Two battery packs ride side by side on a drone's deck and are changed by hand, from above. They need a carrier. Datum: aircraft centre on the deck's top face, x across, y aft, mm.

Each pack is 90 wide, 210 long and 70 high, weighs 2.75 kg, and is centred at x ±47, y 12. It rests on foam strips 1.5 thick, and its underside may be at most 7 above the deck, because of the dome. Two 20 mm straps hold each pack, at y ±50.

The carrier sits on four M3 standoffs whose tops are 2 above the deck, at (±38.3, 100.3) and (±67.7, -83.3). Bolt heads 5.5 across and 3 high stand on the deck at (±77.7, ±77.5) and (±28.3, 106).

A hard landing brings 4.9 g. The packs must not slide and pull on their plugs. 150 a year.

Height is the tight limit. With 2 mm sheet and 1.5 mm foam, the packs sit 5.5 mm above the deck. The bolt heads reach 1 mm into the sheet, so it is cut away 7 mm wide around them, and the tray's own screws are countersunk so that nothing touches a pack.

I use 5052-H32, which bends well at a 2 mm inside radius: laser cut, bent, drilled and countersunk in a jig, then anodised. A tab 40 mm wide and 18 mm high is bent up at both ends of each pack, with 1.5 mm of play. The tabs stop the packs lengthwise. A hard landing presses each pack onto the tray with 2.75 x 9.81 x 4.9 = 132 N, and the straps hold it down when the aircraft rebounds.

A 64 x 170 mm window under each pack saves mass and leaves strips along its sides for the foam. Two slots, 4 x 22 mm, let the straps pass between the packs.

The part in CadQuery (millimetres):

```python
"""Battery tray. x and y run from the aircraft's centre; z = 0 is the tray's underside, 2 above the deck's top face."""

import math

import cadquery as cq

ARMS = range(0, 360, 60)
M3_CLEAR = 3.4
M3_SINK_D = 6.8
BOLT_OFFSET = 28.5
INNER_SADDLE, SIDE_SADDLE, CORNER_SADDLE = 106, 153, 185
BATTERY_SIZE = (90, 210, 70)
BATTERY_X = 47
BATTERY_Y = 12
TRAY_T = 2
TRAY_WINDOW = (64, 170)
TRAY_WINDOW_Y = 8
TRAY_SCREW_OFFSET = 17
BOLT_HEAD_CLEAR = 7
STOP_W, STOP_H, STOP_PLAY, SHEET_R = 40, 18, 1.5, 2  # a tab at each end of a pack; inside radius of bends in sheet
TRAY_L = BATTERY_SIZE[1] + 2 * STOP_PLAY - 2 * SHEET_R
STRAP_W = 20
STRAP_Y = 50


def polar(radius, angle, across=0.0):
    """The point so far out along that bearing, and so far to its left."""
    c, s = math.cos(math.radians(angle)), math.sin(math.radians(angle))
    return (radius * c - across * s, radius * s + across * c)


def outer_saddle(angle):
    return CORNER_SADDLE if angle % 180 else SIDE_SADDLE


def inner_bolt(angle, side):
    return polar(INNER_SADDLE, angle, side * BOLT_OFFSET)


def outer_bolt(angle, side):
    return polar(outer_saddle(angle), angle, side * BOLT_OFFSET)


BOLTS = [bolt(angle, side) for angle in ARMS for bolt in (inner_bolt, outer_bolt) for side in (-1, 1)]
TRAY_SCREWS = [polar(INNER_SADDLE, angle, side * TRAY_SCREW_OFFSET) for angle, side in ((60, 1), (120, -1), (240, -1), (300, 1))]


def rounded_plates(points, width, length, radius):
    return (
        cq.Workplane("XY")
        .pushPoints(points)
        .rect(width, length)
        .extrude(TRAY_T)
        .edges("|Z")
        .fillet(radius)
    )


def tray_flat():
    """The flat between the bends."""
    windows = [(-BATTERY_X, TRAY_WINDOW_Y), (BATTERY_X, TRAY_WINDOW_Y)]
    straps = [(0, -STRAP_Y), (0, STRAP_Y)]
    return (
        rounded_plates([(0, BATTERY_Y)], 2 * BATTERY_X + BATTERY_SIZE[0], TRAY_L, 8)
        .cut(rounded_plates(windows, *TRAY_WINDOW, 3))
        .cut(rounded_plates(straps, 2 * BATTERY_X - BATTERY_SIZE[0], STRAP_W + 2, 1))
        .cut(cq.Workplane("XY").pushPoints(BOLTS).circle(BOLT_HEAD_CLEAR / 2).extrude(TRAY_T))
    )


inside = TRAY_L / 2 + SHEET_R
stop = (
    cq.Workplane("YZ")
    .moveTo(TRAY_L / 2 - 1, 0)
    .lineTo(TRAY_L / 2, 0)
    .tangentArcPoint((inside + TRAY_T, SHEET_R + TRAY_T), relative=False)
    .lineTo(inside + TRAY_T, STOP_H)
    .lineTo(inside, STOP_H)
    .lineTo(inside, TRAY_T + SHEET_R)
    .tangentArcPoint((TRAY_L / 2, TRAY_T), relative=False)
    .lineTo(TRAY_L / 2 - 1, TRAY_T)
    .close()
    .extrude(STOP_W / 2, both=True)
    .faces(">Z")
    .edges("|Y")
    .fillet(4)
)

tray = tray_flat()
for x in (-BATTERY_X, BATTERY_X):
    for turn in (0, 180):
        tray = tray.union(stop.rotate((0, 0, 0), (0, 0, 1), turn).translate((x, BATTERY_Y, 0)))
tray = (
    tray.copyWorkplane(cq.Workplane("XY", origin=(0, 0, TRAY_T)))
    .pushPoints(TRAY_SCREWS)
    .cskHole(M3_CLEAR, M3_SINK_D, 90)
)

result = tray
```
